- Cover the live parts round 42 branch breakers, leaving only their fronts in reach. 2,000 a year.
- Datum: the plate's near edge, y = 0, and the panel's centre line, x = 0.
- Space between the neighbouring plates: 969 mm. Side channels support both edges and allow a width up to 310 mm.
- Breakers: two columns of 21 at 25.4 mm pitch, centred on y = 329.5. Their necks are 56 mm long, centred on x = ±63. Blanking fillers snap into the same openings and suit 1.5 mm sheet.
- Number buttons with 7 mm pegs sit beside each breaker at x = ±17.
- Screws at x = ±135: y = 50.1, 227.9, 431.1, 608.9, 786.7 and 939.1; the largest is 4.8 mm.
- A separate stiffener, 22 mm wide, 14 mm deep and 640 mm long, is welded behind the centre line.
- A hand may lean on the middle with 100 N.

Breakers stand side by side without gaps and may span several spaces, so webs between them would be in the way. Each column gets one window, 57 × 533.4 mm.

This leaves a centre strip 69 mm wide. In 1.5 mm sheet alone it would bend 19 mm under 100 N even with its ends held. With the welded stiffener the strip itself bends less than 1 mm; the 63 mm band between windows and near edge is now the softer place. The peg holes begin at x = 13.5, so they miss the stiffener's edge at 11. The margins outside the windows are 58.5 mm wide and rest on the channels.

The plate is 300 × 968.4 mm. Twelve holes of 5.3 mm take the screws with some play. All features lie in one plane, and at this volume a laser cuts the blank without a tool. Stiffener and plate are powder coated together, masked at the screw holes.

The part in build123d (millimetres):

```python
"""Branch plate."""

from build123d import *

CLEAR_48 = 5.3
BOX_L = 1727
SHEET = 1.5  # 16 gauge as metric stock
MID = BOX_L / 2
PITCH = 25.4
ROWS = 21
POST_ROWS = (-26, -11, 11, 26)
FRONT_L = 1547
PLATE_W = 300
PLATE_SCREW_X = 135
SEAMS, SEAM_GAP = (MID - FRONT_L / 2, 248, 498, 534, 1503, MID + FRONT_L / 2), 0.6
PLATE_ROWS = (-29, -23, -16, -14, -4, 4, 18, 24, 29)
WINDOW_X, WINDOW_W = 63, 57
BUTTON_X = 17
BUTTON_PEG = 7


def spaced(count, pitch):
    return [(k - (count - 1) / 2) * pitch for k in range(count)]


def row_y(row):
    return MID + row * PITCH


SIDES = (-1, 1)
CUT = Mode.SUBTRACT


def discs(plane, d, places):
    with BuildSketch(plane) as sketch:
        with Locations(*places):
            Circle(d / 2)
    return sketch.sketch


def patch(z, xs, width, ys=(0,), radius=0):
    """Level rectangles from xs[0] to xs[1], one about each y."""
    with BuildSketch(Plane.XY.offset(z)) as sketch:
        with Locations(*[(sum(xs) / 2, y) for y in ys]):
            if radius:
                RectangleRounded(abs(xs[1] - xs[0]), width, radius)
            else:
                Rectangle(abs(xs[1] - xs[0]), width)
    return sketch.sketch


def about(x, length):
    return (x - length / 2, x + length / 2)


def plate_length(k):
    return SEAMS[k + 1] - SEAMS[k] - SEAM_GAP


def plate_holes(k):
    """The screw holes of the k-th plate, whose origin is on its face at its near edge."""
    ys = [row_y(row) - SEAMS[k] for row in PLATE_ROWS + POST_ROWS if SEAMS[k] < row_y(row) < SEAMS[k + 1]]
    return discs(Plane.XY, CLEAR_48, [(s * PLATE_SCREW_X, y) for s in SIDES for y in ys])


length, middle = plate_length(3), MID - SEAMS[3]
with BuildPart() as plate:
    extrude(patch(0, about(0, PLATE_W), length, [length / 2]), -SHEET)
    for side in SIDES:
        extrude(patch(0, about(side * WINDOW_X, WINDOW_W), ROWS * PITCH, [middle]), -SHEET, mode=CUT)
        extrude(discs(Plane.XY, BUTTON_PEG, [(side * BUTTON_X, middle + y) for y in spaced(ROWS, PITCH)]), -SHEET, mode=CUT)
    extrude(plate_holes(3), -SHEET, mode=CUT)

result = plate.part
```
